Under the flat belly of a cargo drone, a landing leg stands 48 mm further in than the arm clamp that has to carry it. This part links the two. Datum: the leg's centre on the belly; x points outward.

- Four M6 bolts come down from the clamp at x = 48 ± 6.5, y = ±47, and project 10 mm below the belly. They must be held here.
- The clamp's footprint is 26 mm along x and 108 mm across, centred at x = 48.
- An M5 screw head, 8.5 mm wide and 5 mm high, stands proud at x = 48, y = 0.
- The leg's socket has a round foot up to 51 mm across, besides its clamping ear, held by three M6 screws from above, 14 mm from the centre at 60°, 180° and 300°. The belly has an 11 mm hole over each, for its head.
- Hard landing: 2,060 N upward at the leg, with 136 N·m.
- Room: 180 mm across. Mud and rain.
- 240 a year.

The bolts end here, so the plate can be their nut. In 10 mm of 7075-T6 an M6 bolt gets 10 mm of thread, and there are no loose nuts to hold under the belly. The landing gear then comes off with those bolts, four at each leg.

The same thickness carries the leg. At the inner edge of the clamp the lever is 35 mm, which gives 72 N·m. If the whole 136 N·m adds to it, 208 N·m on 108 × 10² / 6 = 1,800 mm³ is 116 MPa, far below yield.

The outline follows the load: 108 mm wide under the clamp, tapering along tangents to a round end of 54 mm that covers the round of the socket's foot. It is laser-cut from plate, then drilled and tapped.

A 9 mm hole, drilled right through, drops over the proud screw head. It lets the plate lie flat and finds its place while the bolts go in.

The part in CadQuery (millimetres):

```python
"""Leg shoe. Nut plate of the arm clamp, so that the gear comes off with the clamp's bolts; it reaches inward over the leg, whose centre is the origin. z = 0 is the underside; the belly lies on the upper face, z = 10."""

import math
import cadquery as cq

CLEAR = {3: 3.4, 4: 4.5, 5: 5.5, 6: 6.6}
CLAMP_R = (342, 553)
CLAMP_T = 26
CLAMP_W = 108
CLAMP_BOLTS = (13, 94)
PILOT_HOLE = (9, 5.5)  # the shoe finds its place on the head of a screw; only the diameter is used here, as the hole goes through
LEG_R = 505
SHOE_T = 10
SHOE_SCREWS = 14
CUP_D = 48


def polar(r, angle):
    return r * math.cos(math.radians(angle)), r * math.sin(math.radians(angle))


def tangent(point, centre, r, side):
    """Where a line from point touches the circle."""
    dx, dy = point[0] - centre[0], point[1] - centre[1]
    x, y = polar(r, math.degrees(math.atan2(dy, dx) + side * math.acos(r / math.hypot(dx, dy))))
    return centre[0] + x, centre[1] + y


SHOE_HOLES = [polar(SHOE_SCREWS, a) for a in (60, 180, 300)]

x = CLAMP_R[1] - LEG_R
corner = (x - CLAMP_T / 2, CLAMP_W / 2)
u, v = tangent(corner, (0, 0), CUP_D / 2 + 3, 1)
shoe = (
    cq.Workplane("XY")
    .moveTo(u, v)
    .threePointArc((-(CUP_D / 2 + 3), 0), (u, -v))
    .lineTo(corner[0], -corner[1])
    .lineTo(x + CLAMP_T / 2, -corner[1])
    .lineTo(x + CLAMP_T / 2, corner[1])
    .lineTo(*corner)
    .close()
    .extrude(SHOE_T)
    .edges("|Z")
    .edges(">X")
    .fillet(3)
)
shoe = (
    shoe.faces(">Z")
    .workplane(origin=(0, 0, SHOE_T))
    .pushPoints(SHOE_HOLES)
    .hole(CLEAR[6])
    .faces(">Z")
    .workplane(origin=(x, 0, SHOE_T))
    .hole(PILOT_HOLE[0])
    .rarray(*CLAMP_BOLTS, 2, 2)
    .hole(6)
)

result = shoe
```
